This part fixes an outdoor 10 kV post arrester to a steel crossarm and earths it. Distances run from the crossarm's face toward the conductor.
- Crossarm: 22 mm hole, M20 stud 45 to 55 mm long, flat seat round it.
- The post is a glass-epoxy tube, 52 mm outside, with its end at 18 mm. A steel plug fills the tube's end from inside. The tube's place varies by 2 mm either way.
- A contact spring, 35.5 mm across, presses on this part at 14 mm.
- Rubber covers the part from 44 mm on. It is 67.5 mm across and must be at least 3 mm thick and sealed at the far edge.
- Load: 4 kN sideways at 299 mm.
- Surge current passes to the crossarm.
- Rain, -40 to +40 C.
- 20,000 a year.

The side load makes 4 kN x 299 mm = 1,197 Nm at the crossarm. Tipping about the shoulder's edge, 28.8 mm out, it pulls the stud with 41.6 kN, or 170 MPa on an M20's 245 mm². S355 carries that, and one drop forging gives stud and barrel without a joint between them. It is then turned and galvanised.

The barrel is 60 mm across and 82 long, with a 52 mm socket 68 deep. That leaves 4 mm beyond the tube's end, so the part can follow the 2 mm of variation. The 4 mm wall has 123 MPa at the socket's floor and is thin enough to crimp. Eight dies close it over the plug and leave eight low ridges on the bare length. The dies are set to stop short of where the rubber will end, so its mould always shuts on plain barrel. Two grooves near the mouth, 2 mm wide and 1 deep, key the rubber.

The part in FreeCAD (millimetres):

```python
"""Base fitting, stud up.

Here z runs from the socket's mouth toward the crossarm, whose face is at z = BASE_H.
SHOULDER_Z and HOUSING_Z run the same way, but from the conductor's end of the post.
"""

import math

import FreeCAD as App
import Part
from FreeCAD import Vector

SEAL_W, SEAL_DEPTH = 2, 1  # grooves that key the rubber
SEAL_AT = (4, 8)  # from the mouth, on a lip that is not crimped
LEAD_IN = 0.5
BARREL_D = 60
SHOULDER_Z = 322
SHOULDER_EDGE = 1.2
STUD_D = 20
STUD_L = 48
STUD_CHAMFER, STUD_ROOT = 1.6, 0.8
RIBS, RIB_W, RIB_H = 8, 3.5, 0.25  # they rise between the crimping dies
BASE_H, BASE_SOCKET, BASE_EDGE = 82, 68, 1
HOUSING_Z = (53, 278)
SLEEVE_D = 52
BASE_Z = SHOULDER_Z - BASE_H
BASE_COVERED = HOUSING_Z[1] - BASE_Z
AXIS = Vector(0, 0, 1)


def base_barrel():
    bore, barrel, stud, top = SLEEVE_D / 2, BARREL_D / 2, STUD_D / 2, BASE_H + STUD_L
    k = 1 - math.sqrt(0.5)  # from a corner to the middle of its fillet, per radius

    lip = [(barrel, BASE_EDGE)]
    for at in SEAL_AT:
        low, high = at - SEAL_W / 2, at + SEAL_W / 2
        lip += [(barrel, low), (barrel - SEAL_DEPTH, low),
                (barrel - SEAL_DEPTH, high), (barrel, high)]
    lip.append((barrel, BASE_H - SHOULDER_EDGE))

    shoulder = [(barrel - SHOULDER_EDGE, BASE_H), (stud + STUD_ROOT, BASE_H)]
    socket = [(stud, BASE_H + STUD_ROOT), (stud, top - STUD_CHAMFER), (stud - STUD_CHAMFER, top),
              (0, top), (0, BASE_SOCKET), (bore, BASE_SOCKET), (bore, LEAD_IN),
              (bore + LEAD_IN, 0), (barrel - BASE_EDGE, 0)]

    # each run of straight edges ends in the fillet that leads to the next
    edges = []
    for run, middle, following in (
        (lip, (barrel - k * SHOULDER_EDGE, BASE_H - k * SHOULDER_EDGE), shoulder),
        (shoulder, (stud + k * STUD_ROOT, BASE_H + k * STUD_ROOT), socket),
        (socket, (barrel - k * BASE_EDGE, k * BASE_EDGE), lip),
    ):
        edges += Part.makePolygon([Vector(x, 0, z) for x, z in run]).Edges
        fillet = [Vector(x, 0, z) for x, z in (run[-1], middle, following[0])]
        edges.append(Part.Arc(*fillet).toShape())

    section = Part.Face(Part.Wire(edges))
    return section.revolve(Vector(0, 0, 0), AXIS, 360)


length = BASE_H - BASE_COVERED - SHOULDER_EDGE

# the crimp's ridges, which run out at both ends
ridges = Part.makeCylinder(BARREL_D / 2 + RIB_H, length, Vector(0, 0, BASE_COVERED))
ridges = ridges.makeChamfer(SHOULDER_EDGE, [e for e in ridges.Edges if isinstance(e.Curve, Part.Circle)])

rib_depth = 4 * RIB_H
inner, outer = BARREL_D / 2 - rib_depth / 2, BARREL_D / 2 + rib_depth / 2
foot = (RIB_W + 8 * RIB_H) / 2
crest = foot - rib_depth / math.tan(math.radians(30))
profile = Part.makePolygon([
    Vector(inner, -foot, BASE_COVERED),
    Vector(outer, -crest, BASE_COVERED),
    Vector(outer, crest, BASE_COVERED),
    Vector(inner, foot, BASE_COVERED),
    Vector(inner, -foot, BASE_COVERED),
])
rib = Part.Face(profile).extrude(Vector(0, 0, length))
ribs = [rib.rotated(Vector(0, 0, 0), AXIS, i * 360 / RIBS) for i in range(RIBS)]

# half a pitch of turn keeps the seams of the round faces between the ribs
half_pitch = 180 / RIBS
ridges = ridges.rotated(Vector(0, 0, 0), AXIS, half_pitch).common(ribs)
barrel = base_barrel().rotated(Vector(0, 0, 0), AXIS, half_pitch)

result = barrel.fuse(ridges.Solids).removeSplitter()
Part.show(result)
```
